Job: the piston of the air cylinder that closes a bag gripper's jaws, about a million strokes a year at up to 6.5 bar.

- Bore 40 mm. Beyond the 24 mm stroke, 10.5 mm of length is left for the piston.
- The rod has a 16 mm shoulder, then a 2 mm relief and an M14 x 1 thread that ends 10 mm above the shoulder.
- A spring of 16.5 mm outside diameter stands on the top face, on the axis.
- It carries a 36.5 x 2 O-ring, a split wear band (37 mm inside, 4.4 mm wide) and a split magnet ring (33 mm inside, 36.8 mm outside, 1.9 mm thick) for a position sensor outside the cylinder.
- It must be possible to tighten it on the rod.
- 60 a year.

Full pressure gives 0.65 × 1257 = 817 N, little for a disc this thick. The length is the tight point: three rings must fit in 10 mm. The magnet therefore goes under the wear band. Its groove is 2 mm wide in the floor of the 4.5 mm band groove, and the band rests on 1.25 mm of metal at each side, so it doesn't bear on the soft magnet.

The seal groove has a 36.6 mm root. That leaves 1.7 mm for the 2 mm O-ring, a squeeze of 15%. The body is 39.7 mm across, so the band touches the bore and the metal doesn't.

It is turned from 6061, which is light and doesn't disturb the magnet's field. Two 3 mm holes in the top take a pin spanner. At 10 mm radius their inner edges are at 8.5 mm, just outside the spring.

CAD program (FreeCAD, mm):

```python
"""Clamp piston."""

import math
import FreeCAD as App
import Part
from FreeCAD import Vector

ROD_THREAD = 14
PISTON_PLAY = 0.3
PISTON_L = 10
SEAL_GROOVE, BAND_GROOVE, MAGNET_GROOVE = (3.4, 1, 2.65), (3, 4.5, 4.5), (7, 5.75, 2)
SPANNER_D = 3
SPANNER_DEPTH = 3
PISTON_SPANNER = 10
CLAMP_BORE = 40
DRILL_POINT = math.tan(math.radians(20))
LEAD_IN = 0.4
DOWN = Vector(0, 0, -1)


def spanner_holes(radius, face, along):
    r = SPANNER_D / 2
    holes = []
    for x in (-radius, radius):
        at = Vector(x, 0, face)
        hole = Part.makeCylinder(r, SPANNER_DEPTH, at, along)
        point = Part.makeCone(r, 0, r * DRILL_POINT, at + along * SPANNER_DEPTH, along)
        holes.append(hole.fuse(point))
    return holes


PISTON_HOLES = spanner_holes(PISTON_SPANNER, PISTON_L, DOWN)
bore = CLAMP_BORE

disc = Part.makeCylinder((bore - PISTON_PLAY) / 2, PISTON_L)
disc = disc.makeChamfer(LEAD_IN, [e for e in disc.Edges if isinstance(e.Curve, Part.Circle)])
for under, start, width in (SEAL_GROOVE, BAND_GROOVE, MAGNET_GROOVE):
    base = Vector(0, 0, start)
    groove = Part.makeCylinder(bore, width, base).cut(Part.makeCylinder((bore - under) / 2, width, base))
    disc = disc.cut(groove)
disc = disc.cut(Part.makeCylinder(ROD_THREAD / 2, PISTON_L))
for hole in PISTON_HOLES:
    disc = disc.cut(hole)

result = disc.removeSplitter()
Part.show(result)
```
